Two of these conductors, side by side at 21 mm centres, each carry 100 A at 53.5 V from the back of a 1U power shelf to its output board. Taking the centre of the rear M5 post's flat top as datum, the front M5 post is 251.6 mm forward and 18.6 mm up, with its 9 mm square face upright and looking back; earthed sheet lies 26.2 mm above the datum and 11 mm behind it. The air around them may reach 65 °C, the posts can be a few tenths of a millimetre out of place, and 40,000 are needed a year.

Copper of 16 × 2 mm carries 100 A at 3.1 A/mm². About 280 mm of it has 0.15 mΩ at 20 °C and 0.19 mΩ at 90 °C, which is about what it reaches in 65 °C air, so it then drops 19 mV and sheds 1.9 W. At 21 mm centres the 16 mm width leaves 5 mm between the two bars.

Both posts lie in one plane, so a single right-angle bend joins them: a long flat leg at the back and a short upright one at the front. The inside radius is 2 mm, one thickness. The 6.5 mm holes give an M5 screw 0.75 mm of freedom all round, which takes up the posts' error.

The upright end stops 5.5 mm above its post's centre. That leaves 2.1 mm to the earthed sheet, which is tight but enough for 53.5 V. The bar is cut from flat stock, punched and bent, then tin plated so that the joints stay sound.

CAD program (CadQuery, mm):

```python
"""Busbar. The centre of the rear post's top is at (0, 298, 16.4); +Y points back and +Z up."""

import cadquery as cq

POWER_T = 2.4
BACKPLANE_Z = 5
BACKPLANE_TOP = BACKPLANE_Z + POWER_T
POST_H = 9
POST_TOP = BACKPLANE_TOP + POST_H
BUS_W = 16
BUS_T = 2
BUS_Z = 35
BUS_Y = 298
BUS_HOLE = 6.5
LOAD_BOARD_Y = 35
LOAD_BACK = LOAD_BOARD_Y + POWER_T

y, z = LOAD_BACK + POST_H, POST_TOP
end_y, end_z = BUS_Y + 7, BUS_Z + 5.5

bar = (
    cq.Workplane("YZ")
    .polyline(
        [
            (y, end_z),
            (y, z),
            (end_y, z),
            (end_y, z + BUS_T),
            (y + BUS_T, z + BUS_T),
            (y + BUS_T, end_z),
        ]
    )
    .close()
    .extrude(BUS_W / 2, both=True)
)

# Sheet bend: inside radius BUS_T, outside radius 2 * BUS_T
bar = bar.edges(cq.selectors.NearestToPointSelector((0, y + BUS_T, z + BUS_T))).fillet(BUS_T)
bar = bar.edges(cq.selectors.NearestToPointSelector((0, y, z))).fillet(2 * BUS_T)

bar = bar.faces("<Y").workplane(origin=(0, 0, BUS_Z)).hole(BUS_HOLE, BUS_T)
bar = bar.faces("<Z").workplane(origin=(0, BUS_Y, 0)).hole(BUS_HOLE, BUS_T)

result = bar
```
